- Keeps a floating bearing and its wave spring inside a motor's front shield while the shield is handled, and when it is pulled off the shaft.
- Datum: the shield's inner face, a flat ring up to 48 mm across.
- Bearing: outer ring 28 mm across, its end 1.5 mm below the datum. In service the retainer must not touch it.
- Shaft: a 16 mm collar turns inside the retainer.
- Shield: three M3 threads on a 35 mm circle at 90°, 210° and 330°.
- The winding's insulating cap begins 4 mm behind the datum, so nothing may stand out further.
- Inside a sealed motor, warm and dry.
- 400 a year.

A flat ring does this job, so it is laser-cut from S235 sheet and zinc-plated. At 400 a year a press tool isn't needed.

The bore is 22 mm. It reaches 3 mm in over the bearing's 28 mm outside and clears the turning collar by 3 mm all round. The ring lies flat on the shield and leaves the bearing its 1.5 mm of float.

The thickness is set by the screws. Only 4 mm is free before the winding, so heads can't stand proud. A 3 mm plate takes a 90° countersink 6.8 mm wide with metal left under the head, and keeps 1 mm from the winding's cap. The outside is 48 mm, the full width of the shield's face. The three holes are drilled and countersunk in a jig.

CAD program (FreeCAD, mm):

```python
"""Bearing retainer."""

import math
import FreeCAD as App
import Part
from FreeCAD import Vector

RETAINER_CIRCLE = 35
RETAINER_ANGLES = (90, 210, 330)
M3_CLEAR = 3.4
M3_SINK = 6.8
RETAINER_D = 48
RETAINER_BORE = 22
RETAINER_T = 3


def polar(r, angle):
    return r * math.cos(math.radians(angle)), r * math.sin(math.radians(angle))


def circle_of(d, angles):
    return [polar(d / 2, a) for a in angles]


RETAINER_SCREWS = circle_of(RETAINER_CIRCLE, RETAINER_ANGLES)

retainer = Part.makeCylinder(RETAINER_D / 2, RETAINER_T)
retainer = retainer.cut(Part.makeCylinder(RETAINER_BORE / 2, RETAINER_T + 2, Vector(0, 0, -1)))

# 90 degree countersinks: each cone is as deep as its top radius
sink = M3_SINK / 2
for x, y in RETAINER_SCREWS:
    retainer = retainer.cut(Part.makeCylinder(M3_CLEAR / 2, RETAINER_T + 2, Vector(x, y, -1)))
    retainer = retainer.cut(Part.makeCone(0, sink, sink, Vector(x, y, RETAINER_T - sink)))

result = retainer.removeSplitter()
Part.show(result)
```
